Three colour and proximity sensors look out through a dark front window, and each needs a clear optic that narrows its view; that makes 24,000 a year. Measured from the floor of its round seat, which is 8.4 mm across with a 6.5 mm hole through it, the sensor's face lies 6.7 mm behind, a soft light tube 6.3 mm across presses lightly on the optic's back, and the window's skin lies 1.5 mm in front at the shallowest seat. The optic may stand up to 0.5 mm proud of that skin, is used indoors and will be touched by children.

The optic must gather light without standing out where fingers catch it. Acrylic is clear and moulds well at this size. The back is flat, so the light tube seals against it all round.

The front is a dome 6 mm across and 0.6 mm high, which makes its radius 7.8 mm. Its focal length is 7.8/0.49 = 16 mm. The sensor sits well inside that, so the lens narrows the view without forming a sharp image on the chip.

A flange 1 mm thick and 8.3 mm across rests on the seat's ledge and leaves 0.05 mm a side for glue. The total height is 1.6 mm, so it stands 0.1 mm proud at the shallowest seat. One side of the flange is cut to a flat 3.6 mm from the centre. The gate sits there, and its stub stays clear of both the seat's wall and the dome.

The model, in CadQuery:

```python
"""Sensor lens."""

import math

import cadquery as cq

GLUE = 0.05  # bond line
LENS_SEAT_D = 8.4
LENS_D = 6
LENS_RISE = 0.6
LENS_T = 1
LENS_FLAT = 3.6  # a flat on the flange leaves room for the gate's stub

rim, edge = LENS_SEAT_D / 2 - GLUE, LENS_D / 2
top = LENS_T + LENS_RISE
dome_r = (edge**2 + LENS_RISE**2) / (2 * LENS_RISE)
half = math.asin(edge / dome_r) / 2  # angle to the middle of the dome's arc

lens = (
    cq.Workplane("XZ")
    .polyline([(0, 0), (rim, 0), (rim, LENS_T), (edge, LENS_T)])
    .threePointArc(
        (dome_r * math.sin(half), top - dome_r * (1 - math.cos(half))),
        (0, top),
    )
    .close()
    .revolve(360, (0, 0), (0, 1))
)
flat = cq.Workplane("YZ", origin=(LENS_FLAT, 0, 0)).rect(4 * rim, 4 * rim).extrude(rim)
lens = lens.cut(flat)

result = lens
```
